The front shell of a robotic pool cleaner carries the lifting handle and closes the hull, on which the pump draws, so its seams must be tight. With x forward, y left and z up from the floor, and the front axle at x 150 (mm), chassis screws come up at (145, ±141, 146) and (174, ±84, 135). The handle sits on a plane that passes x 108, z 233 and falls forward by 21°, and its screws come from inside, 9 mm down the slope at y ±114 and 22 mm at y ±111. Each flank needs an opening for a jet outlet within x 16 to 99 and z 176 to 235, the front one for a window 156 mm wide from z 120 to 140, and the top one for a service cover up to 123 mm each side of the middle and forward to x 159. Lifting puts 200 N on the handle; sun and pool water act on it for years, and 30,000 are made annually. The robot may also be lifted by its cable, with the same 200 N: the cable is anchored in the service cover at x 114, y 73, and two tongues of that cover, beside and ahead of the anchor, hand the pull to this shell from under the rim of its opening.

Sun and a visible surface point to ASA, and the volume to an injection mould. Apart from two small wings at its lower edge, I let the shell narrow from about 325 mm wide at the bottom to 250 mm at the top, so it draws vertically with its shape as draft. Slides form the two jet openings and the window.

The wall is 2.8 mm. Lifting with 200 N puts an average of 50 N on each of the four handle screws, and as much on each of the four that hold the shell to the chassis; these enter full-length bosses, and webs brace the front pair. A lift by the cable pulls at x 114, behind all four chassis screws, so if the shell takes it all, it tips on the front pair's posts, and the rear pair carries 200 × (174 − 114) / (174 − 145) = 414 N. As the pull is at y 73, the left one of these takes 414 × (141 + 73) / 282 = 314 N; over some 9 mm of thread, π × 4.2 × 9 = 119 mm², that is under 3 MPa of shear. With half the pull on the tongue beside the anchor, 6 mm from the handle's foot, a strip of rim about 23 mm wide bends with 100 × 6 / (23 × 2.8² / 6) = 20 MPa, less than half of the 45 MPa or so at which ASA yields.

The handle's screws lean by 21°, but their holes are drawn vertically. I make them slots, 5.8 × 4.6 mm, so that the leaning screws pass. The edges stop 0.1 mm short of each joint line, which gives a seam of 0.2 mm to the neighbouring shells and keeps the pump from drawing much water past the filter. Only the opening for the service cover is cut wider, and leaves a gap of 0.3 mm round it.

The part in CadQuery (millimetres):

```python
"""Nose."""

import math
import cadquery as cq

WALL = 2.8  # shells and covers
DRAFT = 1.0
PIN_DRAFT = 0.6
SEAM = 0.2  # between neighbouring shells; the pump draws on the whole hull, so they shut closely
PILOT, BOSS, CLEAR = 3.3, 8.6, 4.6  # for ST4.2 thread-forming screws
NOSE_POSTS = [((145, 141), 146), ((174, 84), 135)]  # x, y and height of the joint, on each side
CANOPY = [
    (-200, [(0, 265), (50, 263), (80, 257), (94, 251), (104, 244), (131, 214), (160, 160)]),
    (-160, [(0, 273), (55, 271), (90, 263), (106, 255), (117, 245), (141, 214), (169, 158)]),
    (-100, [(0, 282), (58, 279), (97, 271), (120, 256), (136, 232), (157, 200), (182, 148)]),
    (-45, [(0, 287), (60, 284), (101, 275), (129, 255), (149, 220), (167, 187), (189, 138)]),
    (12, [(0, 287), (60, 284), (102, 275), (132, 253), (155, 208), (171, 178), (192, 130)]),
]
FLANK_ROWS = CANOPY + [
    (65, [(0, 256), (60, 253), (102, 242), (137, 217), (162, 186), (179, 159), (195, 128)]),
    (120, [(0, 210), (60, 207), (102, 199), (137, 185), (161, 171), (181, 158), (201, 138)]),
    (175, [(0, 165), (60, 164), (102, 160), (135, 151), (158, 141), (180, 129), (202, 112)]),
]
SKIRT_ROWS = [
    (115, [(0, -214), (62, -210), (106, -199), (143, -178), (167, -147), (179, -104), (184, -40), (186, 40), (184, 113), (172, 148), (150, 168)]),
    (180, [(0, -195), (60, -192), (100, -184), (135, -166), (158, -139), (172, -100), (180, -40), (182, 40), (180, 110), (168, 143), (146, 163)]),
    (295, [(0, -158), (57, -157), (92, -154), (122, -143), (144, -122), (160, -91), (172, -40), (175, 40), (173, 104), (161, 134), (139, 154)]),
]
NOSE_ROWS = [
    (80, [(0, 210), (55, 206), (105, 194), (140, 175), (160, 146), (166, 100), (167, 50), (167, -10)]),
    (141, [(0, 197), (55, 193), (103, 181), (138, 163), (157, 136), (163, 95), (164, 50), (164, -10)]),
    (180, [(0, 181), (55, 177), (101, 166), (134, 149), (152, 125), (158, 90), (159, 48), (159, -10)]),
    (207, [(0, 166), (54, 162), (98, 152), (128, 138), (144, 117), (151, 86), (153, 46), (153, -10)]),
    (230, [(0, 159), (52, 156), (94, 147), (121, 134), (135, 114), (142, 84), (144, 45), (144, -10)]),
    (248, [(0, 155), (50, 152), (88, 143), (112, 130), (125, 111), (131, 83), (134, 44), (135, -10)]),
    (264, [(0, 152), (46, 149), (80, 140), (100, 127), (110, 108), (116, 82), (119, 43), (120, -10)]),
]
LID_CORNER = (12.5, 208.5)  # x, z where lid, trim and nose meet
TRIM_TOP = [(24, 196), (37, 188), (93, 176.5), (131, 165)]  # under the louvre to the tip
NOSE_FOOT = [(41, 148.5), (139, 148.5), (150, 144.4), (160.7, 137.6), (163.3, 88.5), (225, 88.5)]
NOSE_TOP = [(106, 251.5), (54.7, 257)]
HANDLE_AT, HANDLE_TILT = (108, 233), 21  # rear corner of its seat; it leans forward
HANDLE_SCREWS = [(u, s * y) for u, y in ((9, 114), (22, 111)) for s in (1, -1)]
FENDER = [(124.5, 147.5), (128, 130), (160.9, 130), (160.7, 141), (152, 154), (131, 164.5)]
WINDOW = (78, 120, 140)  # half width, bottom and top of the dark window in the nose
LOUVRE = [(16.5, 207, 6), (40.7, 235, 6), (86.8, 227.6, 7), (98.5, 175.8, 6), (34, 189.8, 7)]
FUNNEL_IN = 122
FUNNEL_OUT = 162
COVER_FRONT = [(102, 123.4, 4), (105, 94, 4), (146, 92, 12), (155, 54, 150), (158.6, 18, 150)]
TOP = cq.Plane.named("XY")
SIDE = cq.Plane.named("XZ")  # sketch in x, z; depth runs out to the right, toward -y
END = cq.Plane.named("YZ")  # sketch in y, z; depth is x
HANDLE = cq.Location((HANDLE_AT[0], 0, HANDLE_AT[1]), (0, 1, 0), HANDLE_TILT)
SIDES = (1, -1)


def tan(degrees):
    return math.tan(math.radians(degrees))


def rect(x0, x1, y0, y1, radius=0):
    return [(x0, y0, radius), (x1, y0, radius), (x1, y1, radius), (x0, y1, radius)]


def both(half):
    """An outline that is symmetric about y = 0, from its corners on one side."""
    return [*half, *((p[0], -p[1], *p[2:]) for p in half[::-1] if p[1])]


def outline(corners, inset=0.0):
    """A closed wire through corners (x, y) or (x, y, radius), moved inward by inset."""
    points = [cq.Vector(c[0], c[1]) for c in corners]
    way = math.copysign(1, sum(a.cross(b).z for a, b in zip(points, points[1:] + points[:1])))
    runs = []
    for k, (p, corner) in enumerate(zip(points, corners)):
        a, b = (p - points[k - 1]).normalized(), (points[(k + 1) % len(points)] - p).normalized()
        left_a, left_b = cq.Vector(-a.y, a.x), cq.Vector(-b.y, b.x)
        p = p + (left_a + left_b) * (way * inset / (1 + a.dot(b)))
        if len(corner) > 2 and corner[2]:
            turn = math.atan2(a.cross(b).z, a.dot(b))
            radius = max(corner[2] - inset * way * math.copysign(1, turn), 0.3)
            back = radius * math.tan(abs(turn) / 2)
            runs.append([p - a * back, p + (b - a).normalized() * (radius / math.cos(turn / 2) - radius), p + b * back])
        else:
            runs.append([p])
    edges = []
    for run, following in zip(runs, runs[1:] + runs[:1]):
        edges += [cq.Edge.makeThreePointArc(*run)] if len(run) > 1 else []
        edges.append(cq.Edge.makeLine(run[-1], following[0]))
    return cq.Wire.assembleEdges(edges)


def prism(corners, start, end, draft=DRAFT, inset=0.0, on=TOP):
    """An outline extruded from depth start to end; it narrows by draft on the way."""
    first = outline(corners, inset).moved(cq.Location(on) * cq.Location((0, 0, start)))
    if not draft:
        return cq.Solid.extrudeLinear(first, [], on.zDir * (end - start))
    last = outline(corners, inset + abs(end - start) * tan(draft)).moved(cq.Location(on) * cq.Location((0, 0, end)))
    if any(e.geomType() != "LINE" for e in first.Edges()):
        return cq.Solid.makeLoft([first, last], True)
    rings = [first, last] + [
        cq.Wire.makePolygon([a.startPoint(), a.endPoint(), b.endPoint(), b.startPoint()], close=True)
        for a, b in zip(first.Edges(), last.Edges())
    ]
    return cq.Solid.makeSolid(cq.Shell.makeShell([cq.Face.makeFromWires(ring) for ring in rings]))


def across(corners, inset=0.0, half=260):
    """A side outline (x, z) taken right across the robot."""
    return prism(corners, -half, half, 0, inset, SIDE)


def peg(d, at, start, end, draft=DRAFT):
    """A round boss or core pin at (x, y), d across at height start, narrowing up to end."""
    length = end - start
    return cq.Solid.makeCone(d / 2, d / 2 - length * tan(draft), length, cq.Vector(*at, start), cq.Vector(0, 0, 1))


def boss(at, seat, root, d=BOSS, pilot=PILOT):
    """A screw boss with its pilot hole, from its seat back to its root."""
    return peg(d, at, seat, root, -DRAFT).cut(peg(pilot, at, seat, root, PIN_DRAFT))


def net(rows, wall, levels):
    """The points of rows that lie across "x" or "z", mirrored about y = 0 and moved inward by wall."""
    lines = []
    for k, (level, half) in enumerate(rows):
        before, after = rows[max(k - 1, 0)], rows[min(k + 1, len(rows) - 1)]
        points = []
        for i, p in enumerate(half):
            along = cq.Vector(half[min(i + 1, len(half) - 1)]) - cq.Vector(half[i - 1]) if i else cq.Vector(1, 0)
            inward = cq.Vector(along.y, -along.x).normalized() * math.copysign(1, half[0][1] - half[-1][1])
            lean = (cq.Vector(after[1][i]) - cq.Vector(before[1][i])).dot(inward) / (after[0] - before[0])
            points.append(cq.Vector(p) + inward * (wall * math.hypot(1, lean)))
        points = [cq.Vector(-p.x, p.y) for p in points[:0:-1]] + points
        lines.append([cq.Vector(level, p.x, p.y) if levels == "x" else cq.Vector(p.y, p.x, level) for p in points])
    return lines


def smooth(lines, order):
    """A solid under one fair surface through lines of points, which follow one another along the axis order."""
    lines = [cq.Edge.makeSpline(line).positions([k / 40 for k in range(41)]) for line in lines]
    columns = [cq.Edge.makeSpline(list(column)).positions([k / 20 for k in range(21)]) for column in zip(*lines)]
    surface = cq.Face.makeSplineApprox(columns, 0.08, minDeg=3, maxDeg=3)
    first, *borders, last = sorted(surface.Edges(), key=lambda e: e.Center().dot(order))
    ends = [
        cq.Face.makeFromWires(cq.Wire.assembleEdges([e, cq.Edge.makeLine(e.endPoint(), e.startPoint())]))
        for e in (first, last)
    ]
    curves = [(e, e._geomAdaptor()) for e in borders]
    borders = [e.trim(c.FirstParameter(), c.LastParameter()) for e, c in curves]  # both run the same way
    shell = cq.Shell.makeShell([surface, *ends, cq.Face.makeRuledSurface(*borders)])
    return cq.Solid.makeSolid(shell).fix()


def skin(rows, wall, levels):
    """A smooth solid through such rows; with wall, the room inside it."""
    return smooth(net(rows, wall, levels), cq.Vector(1, 0, 0) if levels == "x" else cq.Vector(0, 0, 1))


def seat_z(x):
    return HANDLE_AT[1] - tan(HANDLE_TILT) * (x - HANDLE_AT[0])


def flank_skin(wall=0.0):
    return skin(FLANK_ROWS, wall, "x").intersect(skin(SKIRT_ROWS, wall, "z"))


def nose_skin(wall=0.0):
    return skin(NOSE_ROWS, wall, "z")


NOSE_SIDE = [LID_CORNER, *TRIM_TOP[:2], *NOSE_FOOT, (225, seat_z(225)), HANDLE_AT, *NOSE_TOP]


def louvre_hole():
    return prism(LOUVRE, FUNNEL_OUT + 8, FUNNEL_IN + 6, 0.6, 2.2, SIDE)


def window_hole():
    half, low, high = WINDOW
    return prism(rect(-half, half, low, high, 8), 212, 180, 0.6, 0, END)


def fender(wall=0.0):
    """The wing on which the trim's shoulder runs out."""
    return flank_skin(wall).intersect(across([(x, z - 20 * (z < 135)) for x, z in FENDER], wall))


top = [(0, 60), (230, 60), (230, seat_z(230)), HANDLE_AT, *NOSE_TOP, (0, 263)]
posts = [((x, s * y), z) for (x, y), z in NOSE_POSTS for s in SIDES]
webs = [prism(rect(x + 3, x + 25, y - 1, y + 1), z + 1, 190, -0.5) for (x, y), z in posts[2:]]
room = (
    nose_skin(WALL)
    .intersect(across(top, WALL + SEAM / 2))
    .fuse(fender(WALL))
    .cut(*(boss(at, z, 190) for at, z in posts), *webs)
)
seats = [(HANDLE * cq.Location((u, y, -SEAM / 2 - WALL / 2))).toTuple()[0] for u, y in HANDLE_SCREWS]
cover = prism(both([(0, COVER_FRONT[0][1]), *COVER_FRONT]), 262, 208, -0.6, -0.2)
louvre = louvre_hole()
slots = [prism(rect(x - 2.9, x + 2.9, y - CLEAR / 2, y + CLEAR / 2, 2.2), z + 4, z - 4, -1) for x, y, z in seats]

nose = (
    nose_skin()
    .fuse(fender())
    .intersect(across(NOSE_SIDE, SEAM / 2))
    .cut(room)
    .fuse(*(boss(at, z, z + 3) for at, z in posts[:2]))
    .cut(cover, window_hole(), louvre, louvre.mirror("XZ"))
    .cut(*slots)
)

result = cq.Workplane(obj=nose)
```
